Design the blade of a drag-type wind turbine: an open cup on an arm. Five stand round a vertical axis, 72 degrees apart; 25,000 a year.

Datum: the rotor's axis, and the arm's mid-height. The arm is clamped between two flat discs 40 mm apart, out to radius 75 below and 69 above. Two M6 screws, at radii 38 and 62, pass through steel tubes of 11.11 mm diameter that are glued into the arm. A separate cover, 2.25 mm thick on a 0.15 mm glue line, can close the arm's flat side.

Room: radius 500, 350 mm up and down. Stay 20 mm clear of the axis, and away from the housing, radius 78, under the arm. Neighbouring arms must not touch.

Loads: 150 N of wind on the cup, and runaway at 100 rad/s. Sun, rain, -40 to 80 °C. Labour must be small.

At 25,000 a year a mould pays, and PA6-GF30, stabilised against sunlight, gives a stiff cup. Cup and arm open toward the rim's plane, where the mould parts; slides form the tubes' holes.

At the arm the cup reaches from radius 318 to 450, and its horns bend in to 136. It is 606 mm high and 74 deep. Its wall is 4.5 to 5.5 mm near the arm, where bending is worst, and thins to 2 in the horns.

A solid arm, 40 x 32 mm, would be too thick to mould. It is a channel with 3.5 mm walls and 2 mm ribs, and has a 2.4 mm deep seat for the cover, which closes the section against twist.

Wind of 150 N at radius 384 gives 50 N m at the screws, or 2.1 kN on each tube at 24 mm pitch. At runaway the blade's 0.9 kg, centred at radius 290, pull outward with 2.6 kN, or 1.3 kN on each tube. The two act at right angles, and make 2.5 kN. So each tube lies in a boss of the arm's full height. The tubes slip into 11.25 mm holes, and don't stretch the nylon.

The part in build123d (millimetres):

```python
"""Blade. x runs outward from the rotor's axis, y up along it from the arm's mid-height, and z from the cup's rim to its back; the rotor's axis lies at x = 0, z = 14."""

import functools
import math
from build123d import *

SCREW_RADII = (38, 62)
ROTOR_R, OUTER_A, OUTER_B = 450, 276, 303  # the outer rim is an ellipse: reach and half axes
INNER_R, INNER_A, INNER_B = 318, 230, 278  # the inner rim
TIP_X, TIP_LEAN, TIP_ROUND = 136, 7, 6
CUP_DEPTH, TIP_DEPTH = 74, 66
CUP_NOSE, TIP_NOSE = 18, 12  # radius of the trough's bottom
CUP_SECTIONS, OVERRUN = 25, 3  # the lofts run past the tips and the rim, and are trimmed there
WALL, INNER_WALL, NOSE_WALL, TIP_WALL = 4.5, 5.5, 5.5, 2  # the cup is thickest from the arm to the trough's bottom, where it is bent most, and light in the horns
TAPER_START, TAPER_END = 0.1, 0.6  # shares of a horn's length, between which its wall thins
ARM_X, ARM_H, ARM_DEPTH, ARM_BLEND = 22, 40, 32, 30
ARM_PROUD, ARM_DRAFT, SEAT_X, SEAT_RUNOUT = 0.5, 1, 80, 5  # the arm is drafted, but flat and parallel where it is clamped
ARM_WALL = 3.5  # it has the cup's wall from its last cross rib on
HOLLOW_HALF, HOLLOW_BLEND = ARM_H / 2 + ARM_PROUD - ARM_WALL, 35
ARCH_PAD = 1.2  # the arm's back is so much thicker where it runs into the cup
RIM_OFFSET = 14  # from the rim's plane to the screws' plane: half a sleeve's diameter of nylon stays under the cover's seat
RIB, RIB_DRAFT, RIB_ROOT, BAY, BAYS = 2, 0.6, 1, 41, 5  # the arm's ribs
ARM_BOSS_W, POCKET_W, POCKETS, WEB = 16, 9, 4, 3  # each sleeve lies in a boss of the arm's full height, cored by a row of pockets between webs
CROSS_RIBS = tuple(SCREW_RADII[1] + (ARM_BOSS_W - RIB) / 2 + k * BAY for k in range(BAYS + 1))  # the first is the outer boss's face
TIE_X, TIE_T = 316, 3.5  # a bulkhead carries the pull of the cup's inner rim across the arm's end
MOUTH_HALF, MOUTH_H, MOUTH_L = 43, 32, 40  # the hollow opens through the cup's flank, so that the mould's core draws
COVER_SEAT = 2.4
TONGUE_T = 1.5
COVER_LEDGE = 2
GUTTER_W = 12
GUTTER_DEPTH = 1.5
COVER_FLARE_X = 277
SEAT_ROUND = 0.6
SLEEVE_HOLE_D, SLEEVE_HOLE_DRAFT = 11.25, 0.5  # it slips in and is bonded, so that the nylon has no hoop strain; the hole widens from its middle
ON_FLOOR = (Align.CENTER, Align.CENTER, Align.MIN)


def tan(degrees):
    return math.tan(math.radians(degrees))


def drafted(sketch, height, angle):
    """A prism that stands on a sketch; its sides lean in by the angle, or out if that is negative."""
    with BuildPart() as prism:
        extrude(sketch, height, dir=(0, 0, 1))
        draft(prism.faces().filter_by(Plane.XY, reverse=True), Plane.XY, angle)
    return prism.part


def rim_point(reach, a, b, share):
    """The point of an elliptic rim at a share of its length: -1 and 1 are the tips."""
    angle = share * math.acos((TIP_X - OVERRUN - reach + a) / a)
    return Vector(reach - a + a * math.cos(angle), b * math.sin(angle))


def rims(share):
    return rim_point(ROTOR_R, OUTER_A, OUTER_B, share), rim_point(INNER_R, INNER_A, INNER_B, share)


def flank_slope(width, depth, nose):
    """The angle, in radians, at which a flank rises from the rim to meet the nose."""
    return math.atan2(width / 2, nose - depth) - math.acos(nose / math.hypot(width / 2, depth - nose))


FLANK_LEAN = 90 - math.degrees(flank_slope(ROTOR_R - INNER_R, CUP_DEPTH, CUP_NOSE))


def cup_wall(share, middle):
    """The wall at a share of the cup's length: it eases from its thickness in the middle to that of the tips."""
    t = min(max((abs(share) - TAPER_START) / (TAPER_END - TAPER_START), 0), 1)
    return middle + (TIP_WALL - middle) * t * t * (3 - 2 * t)


def cup_section(share, inset):
    """The trough's section from rim to rim: two flanks and a round nose. The inset is that of the outer flank's middle, and follows the wall from there."""
    (outer, inner), (outer_tip, inner_tip) = rims(share), rims(1)
    width, narrowest = (outer - inner).length, (outer_tip - inner_tip).length
    fullness = (width - narrowest) / (ROTOR_R - INNER_R - narrowest)
    nose, depth = TIP_NOSE + (CUP_NOSE - TIP_NOSE) * fullness, TIP_DEPTH + (CUP_DEPTH - TIP_DEPTH) * fullness
    at_outer, at_inner, at_nose = (inset / WALL * cup_wall(share, middle) for middle in (WALL, INNER_WALL, NOSE_WALL))
    across = (outer - inner).normalized() / math.sin(flank_slope(width, depth, nose))
    outer, inner = outer - across * at_outer, inner + across * at_inner
    width, nose, depth = (outer - inner).length, nose - at_nose, depth - at_nose
    slope = flank_slope(width, depth, nose)
    bow = [Vector(0, depth - nose) + Vector(math.sin(slope * k / 3), math.cos(slope * k / 3)) * nose for k in range(4)]
    step, flank = nose * slope / 3, (bow[-1].Y + OVERRUN + inset) / math.sin(slope)
    side = bow + [bow[-1] + Vector(math.cos(slope), -math.sin(slope)) * (step * k + (flank - 4 * step) * (k / 4) ** 2) for k in range(1, 5)]
    lean = (at_inner - at_outer) * across.length / 2 / depth  # keeps the nose in the middle between unlike flanks
    points = [Vector(way * p.X - lean * p.Y, p.Y) for way, flank_points in ((-1, side[:0:-1]), (1, side)) for p in flank_points]
    with BuildSketch(Plane((outer + inner) / 2, x_dir=outer - inner, z_dir=(outer - inner).cross(Vector(0, 0, 1)))) as section:
        with BuildLine():
            add(Edge.make_spline(points, parameters=list(range(len(points)))))
            Line(points[-1], points[0])
        make_face()
    return section.sketch


@functools.cache
def cup_body(inset):
    """The crescent as a solid with blunt tips; inset by the wall, the room in it."""
    sections, at_tip = [cup_section(2 * k / (CUP_SECTIONS - 1) - 1, inset) for k in range(CUP_SECTIONS)], inset / WALL * TIP_WALL
    tips = Plane((TIP_X, 0, 0), z_dir=(1, 0, -tan(TIP_LEAN))).offset(at_tip)
    with BuildPart() as cup:
        loft(sections)
        split(bisect_by=tips)
        fillet([end.edges().sort_by(SortBy.LENGTH)[-1] for end in cup.faces().filter_by(tips)], TIP_ROUND - at_tip)
    return cup.part


def arm_prism(inset, end):
    """The arm from its root to x = end, a D with drafted sides and a rounded back; with an inset, the hollow in it."""
    half, depth = ARM_H / 2 + ARM_PROUD - inset, ARM_DEPTH - inset
    heights = (-OVERRUN - inset, 0.12 * depth, 0.38 * depth, 0.6 * depth, 0.85 * depth)
    side = [(half - z * tan(ARM_DRAFT), z) for z in heights] + [(0.4 * half, depth)]
    poles = [(ARM_X + z * tan(ARM_DRAFT), y, z) for y, z in side + [(-y, z) for y, z in side[::-1]]]
    with BuildPart() as arm:
        with BuildLine() as outline:
            BSpline(poles, [0, 0, 0, *range(10), 9, 9, 9], 3)
            Line(poles[-1], poles[0])
        extrude(Face(outline.wire()), end - ARM_X, dir=(1, 0, 0))
    return arm.part


@functools.cache
def blade_body(inset=0, blend=ARM_BLEND):
    """Cup and arm blended into one, cut off at the rim's plane: the blade's outside, or with an inset its inner skin."""
    cup, arm = cup_body(inset), arm_prism(inset, (ROTOR_R + INNER_R) / 2)
    with BuildPart() as body:
        add([cup, arm])
        fillet(body.edges().filter_by(lambda edge: edge.bounding_box().min.X > INNER_R - ARM_BLEND and edge.center().Z > 0), blend)
        split(bisect_by=Plane.XY)
    return body.part


def cover_outline(play, end_play=0):
    """The arm cover and its seat: a strip that flares toward the cup, a lip's width inside the blend."""
    half, lip, end = HOLLOW_HALF + COVER_LEDGE - play, ARM_WALL - COVER_LEDGE + play, INNER_R + 2 * WALL
    start, blend = ARM_X + lip + end_play, ARM_BLEND + lip
    with BuildSketch() as outline:
        with Locations((end, 0)):
            Rectangle(end - start, 2 * half, align=(Align.MAX, Align.CENTER))
            fillet(outline.vertices().group_by(Axis.X)[0], COVER_LEDGE)
            Rectangle(end - COVER_FLARE_X, 2 * (MOUTH_HALF + COVER_LEDGE - play), align=(Align.MAX, Align.CENTER))
        with Locations((COVER_FLARE_X, half + blend), (COVER_FLARE_X, -half - blend)):
            Ellipse(blend / math.cos(math.radians(FLANK_LEAN)), blend, mode=Mode.SUBTRACT)
        fillet(outline.vertices().group_by(Axis.X)[-2], COVER_LEDGE)
    return outline.sketch


def mouth(play):
    """An arch along the arm and through the cup's flank: the hollow flares no further than this."""
    with BuildPart() as arch:
        with BuildSketch(Plane.YZ):
            with Locations(Location((0, -OVERRUN), 180)):
                Ellipse(MOUTH_HALF - play, MOUTH_H + OVERRUN - play)
        extrude(amount=INNER_R + MOUTH_L)
        split(bisect_by=Plane.XY)
    return arch.part


def tongue(play, gap=0):
    """The arch, as far as it lies in the cup's wall or in the cup: the cover's tongue, and its seat."""
    arch, back = mouth(play), cup_body(WALL - TONGUE_T + gap)
    with BuildPart() as plug:
        add(arch)
        add(back, mode=Mode.INTERSECT)
        fillet(plug.edges().filter_by(lambda edge: edge.center().Z > COVER_SEAT and edge.bounding_box().min.X < INNER_R + WALL), SEAT_ROUND)
    return plug.part


def arm_seat(height=ARM_H):
    """What is taken off the arm's top, so that it lies flat under the upper disc; it runs out without a notch."""
    with BuildPart() as cheek:
        with Locations((0, ARM_H / 2, 0)):
            Box(SEAT_X, height, ARM_DEPTH, align=Align.MIN)
        fillet(cheek.edges().filter_by(Axis.Z).group_by(Axis.X)[-1].sort_by(Axis.Y)[0], SEAT_RUNOUT)
    return cheek.part


def sleeve_pin():
    """The upper half of a sleeve's hole, from the arm's middle along y."""
    with BuildPart() as pin:
        Cone(SLEEVE_HOLE_D / 2, SLEEVE_HOLE_D / 2 + ARM_H / 2 * tan(SLEEVE_HOLE_DRAFT), ARM_H / 2, rotation=(-90, 0, 0), align=ON_FLOOR)
    return pin.part


def arm_cell(hollow, start, end, low=RIB / 2, high=2 * MOUTH_HALF):
    """What lies of the hollow between two cross walls, and above the long rib or between two webs, with its corners rounded."""
    with BuildSketch() as bay:
        with Locations((start, low)):
            Rectangle(end - start, high - low, align=Align.MIN)
    between = drafted(bay.sketch, CUP_DEPTH, RIB_DRAFT)
    with BuildPart() as cell:
        add(hollow)
        add(between, mode=Mode.INTERSECT)
        ribs = cell.faces().filter_by(GeomType.PLANE).filter_by(lambda face: face.center().Z > RIB and face.center().Y < ARM_H and face.center().X < INNER_R + MOUTH_L)
        fillet([edge for edge in ribs.edges() if edge.center().Z > RIB and edge.center().X < INNER_R + MOUTH_L], RIB_ROOT)
    return cell.part


@functools.cache
def arm_cells():
    """The hollow of the arm: the bosses' pockets, two rows of cells under the cover's seat, and one beyond the bulkhead, which opens in the ledge of the tongue's seat."""
    plain, flared = arm_prism(ARM_WALL, INNER_R), blade_body(WALL, HOLLOW_BLEND)
    (inner, outer), step = SCREW_RADII, (2 * HOLLOW_HALF + WEB) / POCKETS
    spans = [(ARM_X + ARM_WALL, inner - ARM_BOSS_W / 2), (inner + ARM_BOSS_W / 2, outer - ARM_BOSS_W / 2), *[(x + RIB / 2, x + BAY - RIB / 2) for x in CROSS_RIBS[:-1]]]
    pockets = [(r - POCKET_W / 2, r + POCKET_W / 2, *across) for r in SCREW_RADII for across in ((WEB / 2, step - WEB / 2), (step + WEB / 2,))]
    row = [*[arm_cell(plain, *span) for span in spans + pockets], arm_cell(flared, CROSS_RIBS[-1] + RIB / 2, TIE_X - TIE_T / 2)]
    arch, recess, seat = mouth(COVER_LEDGE), tongue(0), cover_outline(0)
    with BuildPart() as opening:
        with Locations((-ARCH_PAD * tan(FLANK_LEAN), 0, -ARCH_PAD)):
            add(flared)
        add(arch, mode=Mode.INTERSECT)
        split(bisect_by=Plane((TIE_X + TIE_T / 2, 0, 0), z_dir=(1, 0, -tan(RIB_DRAFT))))
        add(recess)
    with BuildPart() as gutter:
        with Locations((CROSS_RIBS[-1] + BAY / 2, 0, COVER_SEAT)):
            Box(GUTTER_W, GUTTER_W, 2 * GUTTER_DEPTH, align=(Align.MAX, Align.CENTER, Align.CENTER))
            with GridLocations(0, HOLLOW_HALF + RIB / 2, 1, 2):
                Box(BAYS * BAY, GUTTER_W, 2 * GUTTER_DEPTH, align=(Align.MAX, Align.CENTER, Align.CENTER))
        fillet(gutter.edges().group_by(Axis.Z)[-1], RIB_ROOT)
    with BuildPart() as cells:
        extrude(seat, COVER_SEAT, both=True)
        fillet(cells.edges().group_by(Axis.Z)[-1], SEAT_ROUND)
        add([*row, *[cell.mirror(Plane.XZ) for cell in row], opening.part, gutter.part])
    return cells.part


@functools.cache
def make_blade():
    body, room, cells, seat, pin = blade_body(), cup_body(WALL), arm_cells(), arm_seat(), sleeve_pin()
    with BuildPart() as blade:
        add(body)
        add(room, mode=Mode.SUBTRACT)
        add(cells, mode=Mode.SUBTRACT)
        # flat seats for the two discs, and holes for the sleeves
        add([seat, seat.mirror(Plane.XZ)], mode=Mode.SUBTRACT)
        with Locations(*[(r, 0, RIM_OFFSET) for r in SCREW_RADII]):
            add([pin, pin.mirror(Plane.XZ)], mode=Mode.SUBTRACT)
    return blade.part


result = make_blade()
```
